An alignment laser sits on a truss that juts forward from an ellipsometer's head plate. We need the foot between truss and plate. It must not let the laser shift once it is aligned.

Zero is on the plate's front face behind the truss's centre; x right, y up, z forward.

The plate has three M4 threads at x 15, y -93, -67.5 and -42. Flush screw heads lie beside them. The truss ends at z 12 in a solid face 18 × 50 mm, its long side turned 30° anticlockwise from upright. It has M4 threads at (2, -3.5) and (-8, 13.9), which can be reached only from behind. The laser's leads enter a 4 mm hole in the plate at (-17.3, 3.9).

Keep clear of the light detector, which begins at x 32 between y -102 and -82. Truss and laser weigh about 0.4 kg, centred some 120 mm in front of the plate. Thirty a year are needed.

The truss is screwed from behind and the plate from in front, so the two sets of screws can't share one place. The foot therefore has a broad head under the truss and a leg, 29 mm wide, that runs down past it. The leg's three screws stay in reach with the truss in place, and truss and foot can be joined on the bench.

It is milled from 6061-T6, 12 mm thick to put the truss at its set distance, and anodised black. The M4 heads are sunk from both sides: 4.5 mm deep at the back, so that the foot lies flat on the plate, and 4.2 mm at the front.

The load is small. The overhang gives 0.4 × 9.81 × 120 = 471 N mm. With the top screw 74 mm above the leg's lower end, it alone would hold this with 6 N.

The leg stops at x 30, short of the detector. A 4 mm hole passes the laser's leads.

The part in FreeCAD (millimetres):

```python
"""Alignment foot."""

import FreeCAD as App
import Part
from FreeCAD import Vector

UP = Vector(0, 0, 1)
DOWN = Vector(0, 0, -1)
CLEARANCE = {1.6: 1.8, 2: 2.4, 2.5: 2.9, 3: 3.4, 4: 4.5, 5: 5.5, 6: 6.6, 8: 9}
COUNTERBORE = {2: 4.4, 2.5: 5, 3: 6.5, 4: 8, 5: 10, 6: 11, 8: 15}

APRON_Y = 54
ALIGN_Y = 172
ALIGN_LEAN = 30
ALIGN_FOOT_T = 12
ALIGN_FOOT = [(-10, 39, 5), (-29, 28, 5), (-27, 12, 8), (1, -37, 20), (1, APRON_Y - ALIGN_Y + 2, 2), (30, APRON_Y - ALIGN_Y + 2, 2), (30, -29, 20)]
ALIGN_FOOT_SCREWS = [Vector(15, y, ALIGN_FOOT_T - 4.2) for y in (-93, -67.5, -42)]
TRUSS = App.Placement(Vector(0, 0, ALIGN_FOOT_T), App.Rotation(UP, ALIGN_LEAN))
TRUSS_SCREWS = [TRUSS.multVec(Vector(0, y, -7.5)) for y in (-4, 16)]
LASER_WIRE_HOLE = 4
LASER_WAY = TRUSS.multVec(Vector(-13, 12, 0))  # the laser's wires pass the foot and the head plate


def prism(points, height):
    """An outline through (x, y, corner radius), extruded up from the XY plane."""
    corners = [Vector(x, y, 0) for x, y, radius in points]
    body = Part.Face(Part.makePolygon(corners + corners[:1])).extrude(UP * height)
    for x, y, radius in points:
        middle = Vector(x, y, height / 2)
        body = body.makeFillet(radius, [e for e in body.Edges if e.CenterOfMass.distanceToPoint(middle) < 0.001])
    return body


def clear(d, seats, way, grip, sunk):
    """Clearance holes with counterbore, for screws whose heads look along way.

    grip: from the head's seat to the start of the female thread; sunk: depth of the counterbore.
    """
    holes = []
    for seat in seats:
        holes.append(Part.makeCylinder(CLEARANCE[d] / 2, grip, seat, way * -1))
        holes.append(Part.makeCylinder(COUNTERBORE[d] / 2, sunk, seat, way))
    return holes


foot = prism(ALIGN_FOOT, ALIGN_FOOT_T)
foot = foot.cut(Part.makeCylinder(LASER_WIRE_HOLE / 2, ALIGN_FOOT_T, LASER_WAY, DOWN))
foot = foot.cut(clear(4, ALIGN_FOOT_SCREWS, UP, ALIGN_FOOT_T - 4.2, 4.2))
foot = foot.cut(clear(4, TRUSS_SCREWS, DOWN, 7.5, ALIGN_FOOT_T - 7.5))

result = foot
Part.show(result)
```
